A robot's cast base is bolted to the top of a round welded stand, and this part is the surface it sits on. Measured from the robot's turning axis, the base needs three M30×2 threads on a 720 mm circle at 105°, 225° and 345°, with 35 mm of screw in each, and two 20 mm dowels at 330 mm radius, at 117° and 333°. Underneath, a column of 605 mm outside diameter and four small brackets on the diagonals are welded on. The screws are tightened to 1,000 Nm, and an emergency stop brings 39 kNm of overturning moment. The seat must be flat once the stand is welded. Nothing may reach more than 425 mm from the axis along either side. We need 150 a year.

The screws stand 57 mm outside the column, so bending there sets the thickness. Taken about the line through the other two, one screw pulls 39 / 0.54 = 72 kN. Over a strip about 145 mm wide and 37 mm thick that is 72,000 × 57.5 / (145 × 37² / 6) = 125 MPa, comfortable for S355.

The plate is flame-cut 770 mm square from 40 mm stock and faced to 37 mm after welding, because weld heat pulls it out of flat. The threads and dowel holes are cut then too, so they stay true to the finished face. The threads go right through, and one bracket is in their way: on its diagonal at 225° it is 15 mm thick and reaches 85 mm out from the column, straight under the screw there, so drill and tap would run into it and its welds. The stand's designer is therefore asked to weld that bracket on at 233°, 8° off its diagonal. This puts it 360 × sin 8° = 50 mm to the side of the screw's centre, and leaves 50 - 7.5 - 15 = 27.5 mm between bracket and thread for the weld. The other three brackets stay on their diagonals, and the plate is the same either way. Tightening gives about 1,000 / (0.2 × 0.03) = 167 kN, or 167,000 / (π × 30 × 35) = 51 MPa of shear in the thread.

The centres of the outermost screws are 37 mm from the edge. Eight sunk holes on a 500 mm circle take the fixture's screws, with their heads below the cut. There is a 300 mm opening in the middle.

CAD program (CadQuery, mm):

```python
"""Top plate."""

import math
import cadquery as cq

AXIS_1 = -23
DOWELS = {8: 20, 20: 50}  # diameter: length

PEDESTAL_TURN = -22
TOP_W, TOP_PLATE, TOP_T = 770, 40, 37  # as cut, and as faced after welding
PLATE_R, PLATE_HOLE = 20, 300
BASE_BOLT_CIRCLE = 720

plate = (
    cq.Workplane("XY")
    .rect(TOP_W, TOP_W)
    .extrude(TOP_T)
    .edges("|Z")
    .fillet(PLATE_R)
    .faces(">Z")
    .workplane(origin=(0, 0, TOP_T))
    .hole(PLATE_HOLE)
)

# drill and tap come out below, where no bracket may stand
plate = (
    plate.faces(">Z")
    .workplane(origin=(0, 0, TOP_T))
    .polarArray(BASE_BOLT_CIRCLE / 2, 60 - AXIS_1 - PEDESTAL_TURN, 360, 3)
    .hole(30)
)

# Each takes half of a dowel, and is a little deeper.
plate = (
    plate.faces(">Z")
    .workplane(origin=(0, 0, TOP_T))
    .polarArray(330, -72 - AXIS_1 - PEDESTAL_TURN, 144, 2)
    .hole(20, DOWELS[20] / 2 + 1)
)

# under the base
d, sink_d, sink_depth = 8, 20, 14
point = (sink_d - d) / 2 * math.tan(math.radians(31))
clamp = (
    cq.Workplane("XZ")
    .polyline(
        [
            (0, 0),
            (sink_d / 2, 0),
            (sink_d / 2, -sink_depth),
            (d / 2, -sink_depth - point),
            (d / 2, -TOP_PLATE),
            (0, -TOP_PLATE),
        ]
    )
    .close()
    .revolve(360, (0, 0, 0), (0, 1, 0))
    .val()
)
clamps = (
    cq.Workplane("XY", origin=(0, 0, TOP_PLATE))
    .polarArray(500 / 2, 0, 360, 8)
    .eachpoint(lambda loc: clamp.moved(loc), True)
)
plate = plate.cut(clamps)

result = plate
```
